A drone's battery is built from blocks of six round lithium cells, two wide and three high. This part holds the cells of a block to each other; each block has two.

- Cells: 21.4 mm across, up to 21.7 with a thick sleeve, 70 g each, at 22.7 mm pitch both ways. They are glued in.
- Datum: the middle of the block. Up to three sense wires, 1.2 mm thick, run lengthwise through each gap between four cells, at 11.35 mm above and below the datum.
- A 5 mm power lead runs in the groove between two rows, its middle 18.9 mm to one side. Nothing may press on it.
- The outside of the cells is the outside of the battery; film is shrunk straight onto them.
- It must not feed a fire.
- 8,000 a year.

Because the film lies on the cells, the spacer has to stay inside their outline. It is a plate 31 x 53 mm and 3 mm thick, and the outer parts of the six seats are simply open. At 15.5 mm from the middle its edge also stays 0.9 mm clear of the power lead.

The seats are 21.8 mm across. They take the largest cell and leave 0.2 mm all round a usual one for glue. A short cone at one face helps the cells in.

At this pitch only 0.9 mm is left between neighbouring seats, and 0.5 mm at the cones' mouths, but these necks are short and open at once into wider webs, which carry the load and feed the mould. In the gaps between four cells, 7.8 mm holes pass the wires and leave at least 1 mm of wall.

Flame-retardant ABS bonds well and does not feed a fire. The part is flat with straight openings, so a plain two-plate mould makes it.

CAD program (FreeCAD, mm):

```python
"""Cell spacer. Six cells are bonded into its seats and carry each other through it; the sense wires pass through its holes."""

import FreeCAD as App
import Part
from FreeCAD import Vector

CELL_PITCH = 22.7
SPACER_W = 31
SPACER_H = 53
SPACER_T = 3
SPACER_HOLE = 7.8
CELL_SEAT, SEAT_LEAD_IN = 21.8, 0.2  # takes the largest sleeved 21700, 21.7 across

seat = CELL_SEAT / 2
lead_in_z = SPACER_T - 3 * SEAT_LEAD_IN

spacer = Part.makeBox(SPACER_W, SPACER_H, SPACER_T, Vector(-SPACER_W / 2, -SPACER_H / 2, 0))

cutters = []
for y in (-CELL_PITCH, 0, CELL_PITCH):
    pos = Vector(CELL_PITCH / 2, y, 0)
    bore = Part.makeCylinder(seat, lead_in_z, pos)
    lead_in = Part.makeCone(seat, seat + SEAT_LEAD_IN, 3 * SEAT_LEAD_IN, pos + Vector(0, 0, lead_in_z))
    cell = bore.fuse(lead_in)
    # the half turn keeps the seam edges of both columns outside the spacer
    cutters += [cell, cell.rotated(Vector(0, 0, 0), Vector(0, 0, 1), 180)]
for y in (-CELL_PITCH / 2, CELL_PITCH / 2):
    cutters.append(Part.makeCylinder(SPACER_HOLE / 2, SPACER_T, Vector(0, y, 0)))

spacer = spacer.cut(cutters)

result = spacer
Part.show(result)
```
